The longest valve loop of a small trumpet is tuned by a U-shaped slide with two legs. This is the sliding tube of one leg.

Measured from the mouth of the fixed outer tube:

- Outer tube: brass, 12.00 mm bore, clear for 65.5 mm inward.
- Outward, a ferrule of 12.1 mm bore and 11 mm length starts at the mouth when the slide is home. The bow's 12 mm spigot fills its last 3 mm; allow 0.2 mm between the two ends for solder.
- The air bore should be about 11 mm.
- Moved by hand and greased, it must hold 7 kPa over at least 50 mm of pull, stay where it is set, and come right out for cleaning.
- 50 N sideways on the bow, 28 mm beyond the mouth when home, is shared by two legs.
- Wet breath inside.
- 800 a year.

Grease can seal a long sliding joint only if the gap is small and even, so the tube is turned and ground to 11.97 mm, 0.03 mm under the outer bore. It is nickel silver, left bare: it resists the wet, and plating would upset the fit.

It is 72.8 mm long. Of this, 65 mm stands in the outer tube, stopping 0.5 mm short of its end, and 7.8 mm lies in the ferrule. The bore is 11 mm.

A plain greased tube could creep, so the tip is a spring. Three saw cuts across it, 0.5 mm wide and 6.5 mm long, make six tongues. A band at their ends is 12.05 mm across and presses on the outer tube; a taper leads it in.

The cuts would leak once they showed, after 58.5 mm of pull, which leaves margin over 50 mm.

With the slide drawn 50 mm, the side load bends each leg with 25 × 78 = 1,950 N mm, about 40 MPa.

The model, in OpenSCAD:

```openscad
// Fourth inner tube. z runs from the sawn tip toward the bow; with the slide home, the outer tube's mouth is at z = 65.

$fn = 96;

TUBE_D = 12;
WALL = 0.5;
OUTER_D = 13;
BORE = TUBE_D - 2 * WALL;
PLAY = 0.03;
LAP = 3;
BUTT = 0.2;  // room for solder between two ends in a ferrule
LONG_FERRULE_L = 11;
start = 12;
end = 93;
SPIGOT_L = 15.5;  // elbows and knuckles reach so far into the outer tubes
ENGAGED = end - start - SPIGOT_L - 0.5;  // inner tube in the outer one
TIP_D = 12.05;
TIP_LEAD = 0.6;
TIP_L = 1.2;
TIP_CUTS = [0, 60, 120];
TIP_CUT_L = 6.5;
CUT_W = 0.5;
eps = 0.01;

d = TUBE_D - PLAY;
length = ENGAGED + LONG_FERRULE_L - LAP - BUTT;

// Revolves a section about z. A corner is [diameter, z].
module turned(corners) {
    rotate_extrude()
        polygon([for (c = corners) [c[0] / 2, c[1]]]);
}

module slit() {
    translate([-OUTER_D / 2, -CUT_W / 2, -eps])
        cube([OUTER_D, CUT_W, TIP_CUT_L + eps]);
}

difference() {
    turned([
        [BORE, 0],
        [TUBE_D - 0.4, 0],
        [TIP_D, TIP_LEAD],
        [TIP_D, TIP_L],
        [d, TIP_L + TIP_LEAD],
        [d, length],
        [BORE, length]
    ]);
    for (angle = TIP_CUTS)
        rotate([0, 0, angle])
            slit();
}
```
